This soft piece keeps a drone's camera from touching the metal plate on its left, so that rotor vibration stays out of the picture, yet it must hold the camera's angle by friction. With x = 0 on the camera's side, the plate lies from x = 0.6 to 4.2 and has a window with corners (y toward the tail, z up) at (-45.8, 5.6), (-40.2, 5.6), (-31.4, 23.9), (-51.7, 23.9), (-57.2, 8.5) and (-47.6, 8.5), crossed at z = 12.4 by a bar 1.6 mm high that fills x 1.6 to 3.2. Two M2 screws with heads 3.5 mm across and 1.3 mm high enter the camera's 3 mm deep threads, one as a pivot at (y -43.8, z 8.25), the other 13 mm above it and free to swing back by 35 degrees, and neither head may stand out past the plate; 3,000 a year are needed.

Silicone stays soft in cold and heat and grips when squeezed. I mould the piece to fill the plate's whole window, so it bears on metal all round and can't creep. A flange overlaps the window by 1 mm and is trapped between plate and camera. It is moulded 0.7 mm thick for a 0.6 mm gap, so it presses at nominal size. The plate's own screws leave it 0.1 mm of play either way, which can use up that squeeze, so the plate must be pushed toward the camera while they are tightened. Behind the bar the silicone thins to 1.6 mm and joins the upper and lower pads into one piece.

The pads are 2.9 mm thick and are squeezed to 2.6 mm under the screw heads. A 5 mm screw then engages 2.4 mm of thread, and its head ends at x = 3.9, inside the plate's face. A round hole makes the pivot, and a curved slot of 13 mm radius lets the upper screw swing. The slot's ends are the stops at 0 and 35 degrees. Rims 1 mm high round the heads keep them off the metal. The mould parts in the flange.

CAD program (CadQuery, mm):

```python
"""Left damper. Fills the cheek's whole window, behind a flange that is trapped between cheek and camera. The face on x = 0 bears on the camera."""

import math

import cadquery as cq

CAGE_X = 12.4
CHEEK_T = 3.6
WINDOW_TOP, WINDOW_SILL = 23.9, 5.6
WINDOW_REAR = [(-45.8, WINDOW_SILL, 1.5), (-40.2, WINDOW_SILL, 1), (-31.4, WINDOW_TOP, 1)]  # its rear edge stops the upper camera screw just past the greatest tilt
CHEEK_WINDOW = [*WINDOW_REAR, (-51.7, WINDOW_TOP, 1), (-57.2, 8.5, 1), (-47.6, 8.5, 1)]
BAR_Z, BAR_H, BAR_R, BAR_SUNK = 12.4, 1.6, 0.85, 1  # the bar between the windows lies this far under both faces
CAMERA_W = 20
CAMERA_H = 20
CAMERA_HOLES = 13
PIVOT_Y, PIVOT_Z = -43.8, 8.25  # both screw heads keep 0.9 of silicone between them and the window's sill and top
TILT_MAX = 35
DAMPER_T, DAMPER_HOLE, DAMPER_LIP = 2.6, 2, 1  # under the screw heads; how far its flange overlaps the cheek
CUP_D, CUP_BORE, CUP_H = 6, 3.6, 1  # a rim round each head
CAMERA_GAP = CAGE_X - CHEEK_T / 2 - CAMERA_W / 2  # filled by the damper's flange
DAMPER_WEB = CAMERA_GAP + BAR_SUNK  # between the camera and the bar
FLANGE_SQUEEZE, SEAT_SQUEEZE = 0.1, 0.3  # moulded so much thicker than they sit


def outline(corners):
    """A closed wire through corners (y, z, radius)."""
    wire = cq.Wire.makePolygon([cq.Vector(0, y, z) for y, z, _ in corners], close=True)
    for y, z, radius in corners:
        point = cq.Vector(0, y, z)
        corner = min(wire.Vertices(), key=lambda v: (v.Center() - point).Length)
        wire = wire.fillet2D(radius, [corner])
    return cq.Workplane("YZ").add(wire).toPending()


def cheek_openings(height):
    """What is left of a cheek's window above and below its bar."""
    bar = cq.Workplane("YZ", origin=(0, PIVOT_Y, BAR_Z)).rect(2 * CAMERA_H, BAR_H).extrude(height)
    return (
        outline(CHEEK_WINDOW)
        .extrude(height)
        .cut(bar)
        .edges("|X")
        .filter(lambda e: abs(e.Center().z - BAR_Z) < BAR_H)
        .fillet(BAR_R)
    )


def camera_holes(width, height):
    """The pivot and the arc that the upper screw swings through."""

    def polar(radius, tilt, along=0):
        a = math.radians(90 - tilt)
        return (
            radius * math.cos(a) + along * math.sin(a),
            radius * math.sin(a) - along * math.cos(a),
        )

    r = width / 2
    inner, outer = CAMERA_HOLES - r, CAMERA_HOLES + r
    plane = cq.Workplane("YZ", origin=(0, PIVOT_Y, PIVOT_Z))
    slot = (
        plane.moveTo(*polar(inner, TILT_MAX))
        .threePointArc(polar(inner, TILT_MAX / 2), polar(inner, 0))
        .threePointArc(polar(CAMERA_HOLES, 0, -r), polar(outer, 0))
        .threePointArc(polar(outer, TILT_MAX / 2), polar(outer, TILT_MAX))
        .threePointArc(polar(CAMERA_HOLES, TILT_MAX, r), polar(inner, TILT_MAX))
        .close()
        .extrude(height)
    )
    pivot = cq.Workplane("YZ", origin=(0, PIVOT_Y, PIVOT_Z)).circle(r).extrude(height)
    return pivot.union(slot)


seat = DAMPER_T + SEAT_SQUEEZE
cups = (
    cheek_openings(seat + CUP_H)
    .intersect(camera_holes(CUP_D, seat + CUP_H))
    .cut(camera_holes(CUP_BORE, seat + CUP_H))
)
damper = (
    outline(CHEEK_WINDOW)
    .offset2D(DAMPER_LIP)
    .extrude(CAMERA_GAP + FLANGE_SQUEEZE)
    .union(outline(CHEEK_WINDOW).extrude(DAMPER_WEB))
    .union(cheek_openings(seat))
    .union(cups)
    .cut(camera_holes(DAMPER_HOLE, seat))
)

result = damper
```
